Customers bolt their levers to this disc, on the front of an underwater servo. Distances are ahead of the case's front face.

The lever lies on the disc's face at 10.5 mm. It has four M4 screws on a 20.5 mm circle, at 45° to a cross key that fits 5.5 mm slots, is up to 4 mm deep and leaves the middle 12 mm free.

The shaft ends at 4.2 mm. It is 9.4 mm across, with twelve R0.8 flutes on a 9.9 mm circle that close at 0.3 mm; its end has a 0.3 mm chamfer and an M3 thread. An M3 cap screw, head 5.5 × 3 mm, clamps the disc through a washer 11.5 × 1.4 mm. Nothing may stand above the face.

The worst torque is 17.7 N m, in seawater. The disc must go on by hand, since a thrust bearing sits behind the shaft, and come off with the customer's own tools. 500 a year.

A hand fit that still carries 17.7 N m needs a form lock, so the bore is broached to the shaft's flutes with 0.01 mm of play at each lobe. On 12 lobes, 0.55 mm high and 3.6 mm long, the pressure is 17.7 / (0.0044 × 12 × 0.55 × 3.6) = 170 MPa. Cold-drawn 316L stands that, and the sea too.

The disc is turned, 25.5 mm across and 8 mm thick. A 16 mm hub reaches 2.2 mm further back, to the flutes' closed ends. The recess is 12 mm across and 6 deep. Its floor lies 0.3 mm ahead of the shaft's end, so the screw clamps the disc and not the washer on the shaft. The screw's head ends 1.6 mm below the face.

The cross slots are 4.5 mm deep. The M4 threads go right through, and also serve to draw the disc off. Outside them only 0.5 mm of rim remains.

The part in FreeCAD (millimetres):

```python
"""Output disc. Z runs rearward from the lever's face, which lies 10.5 mm ahead of the case's front face."""

import math
import FreeCAD as App
import Part
from FreeCAD import Vector

LEAD = 0.3
DISC_D = 25.5
DISC_T = 8
DISC_CHAMFER = 0.25
SLOT_W, SLOT_DEPTH, RECESS_D, RECESS_DEPTH = 5.5, 4.5, 12, 6
BOLT_CIRCLE, BOLT_LEAD = 20.5, 0.2
HUB_D, HUB_L = 16, 2.2
FLUTED_D = 9.4
FLUTES, FLUTE_R, FLUTE_CIRCLE = 12, 0.8, 9.9
FLUTE_PLAY, LOBE_PLAY = 0.015, 0.01  # the disc is pushed on by hand, and the threadlocker of its screw also fills this play


def polar(r, angle):
    return r * math.cos(math.radians(angle)), r * math.sin(math.radians(angle))


BOLTS = [polar(BOLT_CIRCLE / 2, 45 + 90 * k) for k in range(4)]


def holes(places, d, depth, lead):
    """Cutters for holes from z = 0 along +Z, each with a lead-in at its mouth."""
    mouth = Part.makeCone(d / 2 + lead, d / 2, lead)
    cutter = mouth.fuse(Part.makeCylinder(d / 2, depth - lead, Vector(0, 0, lead)))
    return [cutter.translated(Vector(x, y, 0)) for x, y in places]


def flute_socket():
    """Corners of the broached hole that slides onto the shaft: its lobes lie close in the flutes."""
    bore, lobe, centre = FLUTED_D / 2 + FLUTE_PLAY, FLUTE_R - LOBE_PLAY, FLUTE_CIRCLE / 2
    at_lobe = math.degrees(math.acos((centre**2 + lobe**2 - bore**2) / (2 * centre * lobe)))
    at_axis = math.degrees(math.acos((centre**2 + bore**2 - lobe**2) / (2 * centre * bore)))
    step, corners = 360 / FLUTES, []
    for k in range(FLUTES):
        cx, cy = polar(centre, k * step)
        corners += [Vector(cx + x, cy + y, 0) for x, y in (polar(lobe, k * step + 180 + at_lobe * (1 - i / 6)) for i in range(13))]
        corners += [Vector(*polar(bore, k * step + at_axis + (step - 2 * at_axis) * i / 3), 0) for i in (1, 2)]
    return corners


disc = Part.makeCylinder(DISC_D / 2, DISC_T)
disc = disc.makeChamfer(DISC_CHAMFER, [e for e in disc.Edges if isinstance(e.Curve, Part.Circle)])
disc = disc.fuse(Part.makeCylinder(HUB_D / 2, HUB_L, Vector(0, 0, DISC_T))).removeSplitter()

for cutter in holes([(0, 0)], RECESS_D, RECESS_DEPTH, LEAD):
    disc = disc.cut(cutter)

slot_l = DISC_D + 2
disc = disc.cut(Part.makeBox(slot_l, SLOT_W, SLOT_DEPTH, Vector(-slot_l / 2, -SLOT_W / 2, 0)))
disc = disc.cut(Part.makeBox(SLOT_W, slot_l, SLOT_DEPTH, Vector(-SLOT_W / 2, -slot_l / 2, 0)))

for cutter in holes(BOLTS, 4, DISC_T, BOLT_LEAD):
    disc = disc.cut(cutter)

corners = flute_socket()
socket = Part.Face(Part.makePolygon(corners + corners[:1]))
disc = disc.cut(socket.extrude(Vector(0, 0, DISC_T + HUB_L)))

result = disc.removeSplitter()
Part.show(result)
```
